In a robot's shoulder an air cylinder's rod eye, 7.8 mm wide and 14 mm across, pulls on the middle of an 8 mm pin, whose ends are clamped between two plates with inner faces 37 mm either side of the middle. Something must keep the eye central on each side while it swivels through about 34°, without pinching it and with no more than 0.3 mm of total side play. The cylinder's 480 N goes into the pin, so only small side forces remain; 20 pieces are needed a year, for dry indoor use.

A plain sleeve on the pin does this, one on each side of the eye. Each is 33 mm long, so the inner ends stand 4 mm from the middle. The eye's half width is 3.9 mm, which leaves 0.1 mm a side, or 0.2 mm in all.

The bore is 8.2 mm, to slide over the 8 mm pin without taking any of its load. The outside is 12 mm: the end bears on the eye's face without standing past its 14 mm, and the 1.9 mm wall is stiff enough to turn and face cleanly.

Turning from aluminium bar gives square ends and a true length, the only dimension that matters here. It has limits of its own, 33.00 to 33.05 mm after anodising: at the ±0.3 mm of ISO 2768-m, two sleeves could pinch the eye or leave 0.8 mm of play. The pair then leaves 0.1 to 0.2 mm, and pin and eye together may be 0.1 mm out either way. ISO 2768-m would allow the pin's length ±0.3 mm and the eye's width ±0.2 mm, so the designers of pin and cylinder are asked for limits too: 74 ±0.05 mm for the pin and 7.8 ±0.05 mm for the eye, which keep the play between 0 and 0.3 mm. The outer edges have 0.3 mm chamfers. Anodising gives the ends a hard face where the eye rubs.

The model, in FreeCAD:

```python
"""Shrug spacer. z = 0 is the end at the eye, 4 mm from the pin's middle, and z runs out to the plate."""

import FreeCAD as App
import Part
from FreeCAD import Vector

PIVOT_LENGTH = 8
CRADLE_Y = 37

length = CRADLE_Y - PIVOT_LENGTH / 2  # limits on the drawing: 33.00 to 33.05, after anodising

body = Part.makeCylinder(6, length)
rims = [e for e in body.Edges if isinstance(e.Curve, Part.Circle)]
body = body.makeChamfer(0.3, rims)

bore = Part.makeCylinder(4.1, length + 2, Vector(0, 0, -1))

result = body.cut(bore)
Part.show(result)
```
